A sewer crawler stands on four 135 mm wheels and has a driven pair between them that should touch only when it crosses a ledge. This is the tyre for that pair; we need 240 a year.

All heights are from a flat floor: axle at 67.5 mm, hull underside at 26 mm. The tyre must reach a ledge before the hull does, yet stay at least 10 mm off a flat floor so that the crawler never rocks on it.

The rim is knurled, 78 mm in diameter and 18 mm long, between a flange and a removable disc, both 86 mm. On a crest the pair may carry the whole 20.4 kg, 100 N each, with up to 16 N m of drive. It turns at the same rate as the 135 mm wheels, so it scrubs as it touches. Surroundings: sewage, grit, concrete edges.

The diameter comes from the two heights. Moulded at 106 mm, the tyre grows to about 108 mm as it is stretched on to the rim. There it hangs 13.5 mm above the floor and stands 12.5 mm below the hull, so a ledge meets driven rubber first.

Because it turns as fast as wheels of 135 mm, its surface runs 20% slower than the crawler, and it wears by scrubbing. That asks for tough rubber with some depth: natural rubber, with 12 mm left under the grooves. Twenty-two ribs, 3.5 mm deep with gaps of about 6 mm, catch the edge of a ledge. They run on down the outer shoulder, which falls in a 13 mm arc to 90 mm.

The tyre fills the 18 mm between flange and disc. Its 75 mm bore stretches on to the 78 mm knurl without adhesive, so it comes off once the disc is removed; creep at 16 N m is to be tested. Ribs and shoulder all draw along the axis, so it is pressed and cured in a simple two-part mould.

CAD program (CadQuery, mm):

```python
"""Middle tyre, as moulded. The axle is the z axis, and z runs outward from the hull: the flange's face is at z = -4, the disc's at z = 14."""

import cadquery as cq

RIM_D = 78
RIB_W = 11
MID_TYRE_D = 106
MID_FLANGE = (-6, -4)
MID_END = 14
MID_RIBS = 22
TYRE_EDGE = 1.5
TYRE_GRIP = 3  # the tyre is stretched so much on to its knurled rim

d = MID_TYRE_D
back = MID_FLANGE[1]
front = MID_END
flat = 2
shoulder = 90
ribs = MID_RIBS
deep = 3.5
wide = RIB_W - 2


def body(r, end):
    return (
        cq.Workplane("XZ")
        .moveTo(end, front)
        .lineTo((RIM_D - TYRE_GRIP) / 2, front)
        .lineTo((RIM_D - TYRE_GRIP) / 2, back)
        .lineTo(r - TYRE_EDGE, back)
        .lineTo(r, back + TYRE_EDGE)
        .lineTo(r, flat)
        .tangentArcPoint((end, front), relative=False)
        .close()
        .revolve(360, (0, 0), (0, 1))
    )


rib = (
    cq.Workplane("XY", origin=(0, 0, back))
    .polyline([
        (shoulder / 2 - 6, -wide / 4),
        (d / 2 + 1, -wide / 2),
        (d / 2 + 1, wide / 2),
        (shoulder / 2 - 6, wide / 4),
    ])
    .close()
    .extrude(front - back)
    .intersect(body(d / 2, shoulder / 2))
)
star = (
    cq.Workplane("XY")
    .polarArray(0, 0, 360, ribs)
    .eachpoint(lambda loc: rib.val().moved(loc))
)
rubber = body(d / 2 - deep, shoulder / 2 - 2.5).union(star)

result = rubber
```
